A heating-loop pump has a moulded PPSU impeller with seven open vanes. This part closes their front and forms the inlet eye. Distances run towards the inlet from the front of the impeller's back plate.

- Vane centrelines pass through radius 17 mm at 0°, 27 mm at 42° and 36.7 mm at 76°, clockwise seen from the motor.
- Vane tips follow a cone: 4.5 mm at radius 38 mm, 12 mm at radius 15.5 mm, with a 4 mm round there. Each has a tongue 0.6 mm high and about 1.7 mm wide, from radius 21 to 35 mm.
- A fixed neck ring, bore 35.2 mm, spans 14.5 to 21 mm, with a 31 mm inlet hole beyond. Leave 0.3 to 0.4 mm a side. At assembly the part passes a 78 mm opening and enters the ring unseen.
- Speed reaches 3,150 rpm; pressure presses the part onto the vanes with up to 0.086 N/mm².
- Water is at 2 to 110 °C.
- 100,000 a year.

The part has to stay joined to the vanes in water at 110 °C. I mould it in PPSU, which bears hot water and welds ultrasonically to vanes of the same plastic. Seven grooves, 0.6 mm deep, take the tongues, to centre the shroud and turn it correctly before the weld starts. Grooves of exactly the tongues' size would leave no play for moulding tolerances, and flat floors would have no ridge to start the melt. So the grooves are 0.08 mm larger a side and at each end, and a pointed ridge, 0.3 mm high and 0.6 mm wide, runs along the middle of their floors. When the tongues meet it, they already stand 0.3 mm deep in the grooves. Its melt, 0.6 × 0.3 / 2 = 0.09 mm² in section, finds 2 × 0.08 × 0.6 = 0.096 mm² of room beside the tongue; play of 0.05 mm would leave only 0.06 mm² and press the rest out into the water's way. The play could set the eye 0.08 mm off centre, so the welding nest holds it true to the hub.

The eye's bore, 30.8 to 31 mm, continues the inlet hole. Its outside is 34.4 to 34.6 mm, which leaves 0.3 to 0.4 mm to the neck ring over 3.4 mm of length. The front stops 1.5 mm short of the ring's floor. A lead of 0.9 by 1.6 mm guides the eye in when nobody can see it. Where the bore turns into the cone, a 4 mm round spares the water a sharp corner.

The cone is 2 mm thick along the shaft. Over the grooves 1.33 mm remains, square to the surface. The rim overhangs the vanes by under 14 mm, so it sees at most 3 × 0.086 × 14² / 1.33² = 29 N/mm², which PPSU carries hot.

CAD program (build123d, mm):

```python
"""Impeller shroud. z = 0 is the front of the impeller's back plate; the inlet lies towards -z."""

from math import cos, radians, sin
from build123d import *

EYE_D = 31
IMPELLER_D = 76
VANES = 7
VANE_T = 2
VANE_ROOT = 1
OUTLET_W = 4.5
SHROUD_T = 2
EYE_L = 7.5
EYE_LEAD = (0.9, 1.6)
SHROUD_RISE = 7.5
TONGUE_FROM, TONGUE_TO, TONGUE_H = 21, 35, 0.6  # on each vane; it centres the shroud
GROOVE_PLAY = 0.08  # a side and at each end; it also takes the ridge's melt
RIDGE_H = 0.3  # half its width; it starts the weld
BASE = (Align.CENTER, Align.CENTER, Align.MIN)


def outline(points):
    """A polygon; a third number rounds that corner."""
    with BuildSketch() as sketch:
        Polygon(*[p[:2] for p in points], align=None)
        for x, y, radius in (p for p in points if len(p) == 3):
            fillet(sketch.vertices().sort_by_distance((x, y, 0))[0], radius)
    return sketch.sketch


def turned(points):
    """An outline of (r, z), revolved about z."""
    with BuildPart() as part:
        with BuildSketch(Plane.XZ):
            add(outline(points))
        revolve(axis=Axis.Z)
    return part.part


def roots(part, z):
    """The edges where ribs stand on the face at that height."""
    face = part.faces().filter_by(Plane.XY).filter_by_position(Axis.Z, z - 0.01, z + 0.01).sort_by(SortBy.AREA)[-1]
    return [edge for wire in face.inner_wires() for edge in wire.edges()]


SHROUD_LINE = [(IMPELLER_D / 2, -OUTLET_W), (EYE_D / 2, -OUTLET_W - SHROUD_RISE, 4), (EYE_D / 2, -OUTLET_W - SHROUD_RISE - EYE_L)]


def on_shroud(r, depth):
    """r and z of a point that lies so deep in the shroud's cone."""
    return (r, -OUTLET_W - SHROUD_RISE * (IMPELLER_D - 2 * r) / (IMPELLER_D - EYE_D) - depth)


GROOVE_FROM, GROOVE_TO = TONGUE_FROM - GROOVE_PLAY, TONGUE_TO + GROOVE_PLAY
GROOVE = [(GROOVE_TO, -1), on_shroud(GROOVE_TO, TONGUE_H), on_shroud(GROOVE_FROM, TONGUE_H), (GROOVE_FROM, -1)]
# The middle of a vane, swept back against the rotation
VANE_LINE = ThreePointArc(*[(r * cos(radians(a)), -r * sin(radians(a))) for r, a in ((17, 0), (27, 42), (IMPELLER_D / 2 - 1.3, 76))])


def vanes(bounds, play):
    """What lies of the vanes, with play on either side, within a line of (r, z)."""
    with BuildPart() as part:
        with BuildSketch():
            with BuildLine():
                add(VANE_LINE)
                offset(amount=VANE_T / 2 + play)
            make_face()
        vane = extrude(amount=-OUTLET_W - SHROUD_RISE, taper=1, mode=Mode.PRIVATE)
        with PolarLocations(0, VANES):
            add(vane)
        Cylinder(IMPELLER_D, SHROUD_T, align=BASE)  # the back plate, before it is trimmed
        fillet(roots(part, 0), VANE_ROOT)
        add(turned(bounds), mode=Mode.INTERSECT)
    return part.part


def weld_ridge():
    """A pointed ridge along the middle of a groove's floor; its foot and ends lie buried in the shroud."""
    with BuildPart() as ridge:
        for k in range(1, 11):
            spot, way = VANE_LINE @ (k / 10), VANE_LINE % (k / 10)
            side = Vector(0, 0, 1).cross(way)
            foot, deep = RIDGE_H + 0.1, TONGUE_H + 0.1
            with BuildSketch(Plane(origin=spot, x_dir=side, z_dir=way)):
                Polygon(*[(s, on_shroud((spot + side * s).length, depth)[1]) for s, depth in ((-foot, deep), (foot, deep), (0, TONGUE_H - RIDGE_H))], align=None)
        loft()
    return ridge.part


rim, eye, front = SHROUD_LINE
outer = EYE_D / 2 + SHROUD_T - 0.2
with BuildPart() as shroud:
    add(turned([rim, eye, (front[0] - 0.1, front[1]), (outer - 0.1 - EYE_LEAD[0], front[1]), (outer - 0.1, front[1] + EYE_LEAD[1]), (outer, eye[1] - 1.4, 0.8), (rim[0] - 0.05, rim[1] - SHROUD_T)]))
    add(vanes(GROOVE, GROOVE_PLAY), mode=Mode.SUBTRACT)
    with PolarLocations(0, VANES):
        add(weld_ridge())

result = shroud.part
```
